Needed: 200 frames a year, each to raise and seal the battery opening in a survey boat's deck. The opening is 232 × 180 mm with 28 mm corners, and its centre on the deck is the datum. A removable hood lies over it, its flat underside 16.5 mm above the deck. The hood has ten captive M4 screws at (0, ±106), (±85, ±106) and (±132, ±45) mm. Each sits in a 6 mm ferrule that reaches 4.7 mm below that underside. A sponge strip of 6 × 6 mm, pushing back with 40 kPa when squeezed by a third, must keep out 1 m of water. The hood comes off at every battery change.

The frame must be a hard stop for the hood, a seat for the strip and an anchor for screws that are used often. It is routed from ABS plate, which bonds to the deck and takes heat-set inserts.

Its height is the full 16.5 mm, so the hood lands on it and the squeeze doesn't depend on the screws. A groove 7.5 mm wide and 4.1 mm deep presses the strip by 1.9 mm, or 32%.

The groove runs inside the screws, so water at a screw is still outside the seal. The frame is 22 mm wide, which leaves 2.25 mm between groove and counterbores and 2.5 mm outside them. Each 7 mm counterbore, 4.7 mm deep, guides a ferrule down to its insert. The strip pushes with about 200 N in all, 20 N a screw.

CAD program (OpenSCAD, mm):

```openscad
// Hood coaming.

$fn = 192;

THIN_WALL = 2.5;  // hood and hatches
HOOD_Z = 19;
SEAL_GROOVE_W = 7.5;
SEAL_GROOVE_DEPTH = 4.1;
SEAL_OUT = 6.5;
HOOD_OPENING = [232, 180, 28];  // length, width, corner radius
HOOD_COAMING_W = 22;
HOOD_SCREWS = [
    for (x = [-85, 0, 85], y = [-106, 106]) [x, y],
    for (x = [-132, 132], y = [-45, 45]) [x, y]
];
FERRULE_D = 6;
FERRULE_L = 7.2;
FERRULE_SEAT = [FERRULE_D + 1, FERRULE_L - THIN_WALL];  // the counterbore that pilots it, down to its insert
INSERT_D = 4 + 1;  // heat-set inserts; their hole is the thread + 1
INSERT_L = 8;

height = HOOD_Z - THIN_WALL;
eps = 0.01;

module rounded_rectangle(size, by) {
    r = size[2];
    offset(r = r + by)
        square([size[0] - 2 * r, size[1] - 2 * r], center = true);
}

// A flat ring between two offsets of a rounded rectangle.
module band(size, inner, outer) {
    difference() {
        rounded_rectangle(size, outer);
        rounded_rectangle(size, inner);
    }
}

// Stepped hole going down from the origin.
module insert_hole() {
    depth = FERRULE_SEAT[1] + INSERT_L + 1;
    translate([0, 0, -depth])
        cylinder(h = depth + eps, d = INSERT_D);
    translate([0, 0, -FERRULE_SEAT[1]])
        cylinder(h = FERRULE_SEAT[1] + eps, d = FERRULE_SEAT[0]);
}

difference() {
    linear_extrude(height)
        band(HOOD_OPENING, 0, HOOD_COAMING_W);

    translate([0, 0, height - SEAL_GROOVE_DEPTH])
        linear_extrude(SEAL_GROOVE_DEPTH + eps)
            band(HOOD_OPENING, SEAL_OUT - SEAL_GROOVE_W / 2, SEAL_OUT + SEAL_GROOVE_W / 2);

    for (p = HOOD_SCREWS)
        translate([p[0], p[1], height])
            insert_hole();
}
```
